A prosthetic thumb bends on this part, which itself swings 68° by hand. Datum: the swing axis, midway between its lugs; u runs to the fingers, height square to it.

- Mount: lugs 13.2 mm apart, 4 mm shaft, flat stop face 5.4 mm out, 38° and 106° round from straight below at the ends of the swing.
- Catch: a 4 x 10 mm roller in that face, its centre at 5.5 mm, pushes with 115 N at both ends. It must hold 0.63 N·m.
- Thumb: 10 mm eye on a 4 mm pin at u 11.5, height 15.5, 3.6 mm away from the stop face's side; link on a 3 mm pin at u 6.9, height 22. Open, it stands 80° to the axis, and its 13 mm wide housing needs a stop 10.5 mm out.
- A 3 x 2 mm magnet in the finger-side end, at height 2.5, 7 mm away from the stop face's side. At the 38° end of the swing it faces a Hall switch on the mount.
- Loads: 420 N on the link pin; 100 N backwards on the open thumb, 80 mm out.
- Sweat. 150 a year.

The roller rides over a small crest at about 1 GPa, by estimate. Aluminium would dent, so I mill the part from 420 stainless and harden it.

Seen along the swing axis, the lower side is a cam: one crest of 1.1 mm radius between two hollows, with a flat land beyond each. In either end position the roller rests on the crest's flank at 49° and presses the land against the mount. That holds 115 N x tan 49° x 5.5 mm = 0.73 N·m, more than the 0.63 needed, and leaves no play.

Above the 4 mm bore stands a fork, 10.2 mm wide inside with 2 mm cheeks, set 3.6 mm to one side as the thumb is. The thumb pin is pressed in. The link's pin runs free in its hole.

Both cheeks rise past the link pin as horns. The open thumb's housing lands on them, so a backward push goes straight into steel and not through the drive. The magnet's blind hole is in the finger-side end.

The part in OpenSCAD (millimetres):

```openscad
// Swing bracket. x runs along the swing axis to the fingers, with the datum at x = 15.5, so u = x - 15.5; z is the height, and +y the stop face's side.

$fn = 96;

PIVOT_D = 4;
DRIVE_PIN_D = 3;
PLAY = 0.05;
PRESS = 0.02;
LIGHT_PRESS = 0.01;
EYE_R = 4;
PLATE_Z = 5.1;
CRANK = 8;
BLOCK_X = [-53, -10.5];
SWING_ANGLE = 38;
SWING_RANGE = 68;
SWING_SHAFT = 4;
THUMB_PIN = [27, -3.6, 15.5];
THUMB_OPEN = 80;
BRACKET_X = [9, 22];
BRACKET_HALF = 7.1;
BARREL_R = 5.3;
FORK_FLOOR = 7.5;
HORN = 10.5;  // how far the flat of the thumb's back stop reaches from its pin, square to the open thumb
SWING_STOP = [3.1, 5.5];  // the land that stops the swing
ROLLER = [4, 10];
CREST_R = 1.1;
NOTCH_R = 2.6;
SWING_MAGNET = [-7, 2.5];
DRIVE_PIN = [CRANK / sqrt(2), -CRANK / sqrt(2)];
CREST = (BARREL_R - CREST_R) * [cos(SWING_RANGE / 2), sin(SWING_RANGE / 2)];  // its centre, along and across the roller's push
ROLLER_SEAT = CREST[0] + sqrt(pow(ROLLER[0] / 2 + CREST_R, 2) - pow(CREST[1], 2));
ALL = 140;
eps = 0.01;

// p turned and scaled by the vector q, which stands for the x axis
function turn(p, q) = [p[0] * q[0] - p[1] * q[1], p[0] * q[1] + p[1] * q[0]];

// A point of the open thumb, as [x, z]
function open_thumb(x, z) =
    [THUMB_PIN[0], THUMB_PIN[2]] + turn([x, z], [cos(THUMB_OPEN), sin(THUMB_OPEN)]);

function positive_angle(a) = (a % 360 + 360) % 360;

// Direction from the centres to the ends of the tangent from circle p to circle q
function tangent(p, q) =
    atan2(q[1] - p[1], q[0] - p[0])
    - acos((p[2] - q[2]) / norm([q[0] - p[0], q[1] - p[1]]));

// An outline like a belt laid anticlockwise round circles [x, y, r]; a negative r is a hollow, 0 a corner.
function belt(circles) =
    let (n = len(circles))
    [for (k = [0 : n - 1])
        let (
            c = circles[k],
            r = c[2],
            a = tangent(circles[(k + n - 1) % n], c),
            b = tangent(c, circles[(k + 1) % n]),
            sweep = r > 0 ? positive_angle(b - a) : -positive_angle(a - b),
            steps = r == 0 ? 0 : ceil($fn * abs(sweep) / 360)
        )
        for (i = [0 : steps])
            let (t = a + (steps == 0 ? 0 : sweep * i / steps))
            [c[0] + r * cos(t), c[1] + r * sin(t)]];

// Where the mount's face lies, seen from the swing bracket, as [y, z].
function toward_mount(swing) = [sin(SWING_ANGLE + swing), -cos(SWING_ANGLE + swing)];

ANCHOR_PIN = open_thumb(DRIVE_PIN[0], -DRIVE_PIN[1]);
BRACKET_Y = [THUMB_PIN[1] - BRACKET_HALF, THUMB_PIN[1] + BRACKET_HALF];
BACK_STOP = [for (s = [[-DRIVE_PIN[1], 3], [HORN, 1]])
    let (p = open_thumb(-BLOCK_X[1] - s[1], s[0])) [p[0], p[1], s[1]]];
BRACKET_TOP = ceil(BACK_STOP[1][1]) + 2;

// From the crest to the stop at one end of the swing, as [y, z]: centres of crest and notch, and both ends of the stop's land.
function cam_half(swing, side) =
    let (
        out = toward_mount(swing),
        crest = [CREST[0], side * CREST[1]],
        push = [ROLLER_SEAT, 0] - crest,
        normal = push / norm(push),  // the seated roller bears on the flank, and holds the bracket against its stop
        notch = crest + turn(normal, [CREST_R + NOTCH_R, -0.1 * side])
    )
    [for (p = [crest, notch,
               [BARREL_R + 0.1, -side * SWING_STOP[0]],
               [BARREL_R + 0.1, -side * SWING_STOP[1]]])
        turn(p, out)];

function rounded(p, r) = [p[0], p[1], r];

// Seen along the swing axis: the detent's cam between two lands that stop on the mount, and the thumb's fork.
module bracket_outline() {
    y0 = BRACKET_Y[0];
    y1 = BRACKET_Y[1];
    top = BRACKET_TOP;
    far = toward_mount(SWING_RANGE);
    near_cam = cam_half(0, 1);
    far_cam = cam_half(SWING_RANGE, -1);
    a = THUMB_PIN[1] - PLATE_Z;
    b = THUMB_PIN[1] + PLATE_Z;
    polygon(belt([
        rounded(near_cam[3], 0),
        rounded(near_cam[2], 0),
        rounded(near_cam[1], -NOTCH_R),
        rounded(near_cam[0], CREST_R),
        rounded(far_cam[1], -NOTCH_R),
        rounded(far_cam[2], 0),
        [y1, (BARREL_R + 0.1 - y1 * far[0]) / far[1], 0],
        [y1, top, 0],
        [b, top, 0],
        [b - 2.6, FORK_FLOOR + 2.6, -2.6],
        [a + 2.6, FORK_FLOOR + 2.6, -2.6],
        [a, top, 0],
        [y0, top, 0],
        [y0 + 3, 3, 3]
    ]));
}

// Seen along the pins.
module bracket_flank() {
    x0 = BRACKET_X[0];
    x1 = BRACKET_X[1];
    polygon(belt([
        [x0, -10, 0],
        [x1, -10, 0],
        [x1 + 3.2, 5.8, -3.2],
        [THUMB_PIN[0], THUMB_PIN[2], EYE_R],
        BACK_STOP[0],
        BACK_STOP[1],
        [x0, FORK_FLOOR, 0]
    ]));
}

// Through both cheeks of the fork, along y
module pin_hole(x, z, d) {
    translate([x, BRACKET_Y[0] - eps, z])
        rotate([-90, 0, 0])
            cylinder(d = d, h = 2 * BRACKET_HALF + 2 * eps);
}

// From the finger end, back along x
module end_hole(y, z, d, depth) {
    translate([BRACKET_X[1] + eps, y, z])
        rotate([0, -90, 0])
            cylinder(d = d, h = depth + eps);
}

module bracket() {
    difference() {
        intersection() {
            rotate([90, 0, 90])
                linear_extrude(height = ALL, center = true)
                    bracket_outline();
            rotate([90, 0, 0])
                linear_extrude(height = ALL, center = true)
                    bracket_flank();
        }
        pin_hole(THUMB_PIN[0], THUMB_PIN[2], PIVOT_D - PRESS - LIGHT_PRESS);
        pin_hole(ANCHOR_PIN[0], ANCHOR_PIN[1], DRIVE_PIN_D + PLAY);
        end_hole(0, 0, SWING_SHAFT + PLAY, BRACKET_X[1] - BRACKET_X[0] + eps);
        end_hole(SWING_MAGNET[0], SWING_MAGNET[1], 3.1, 2);
    }
}

bracket();
```
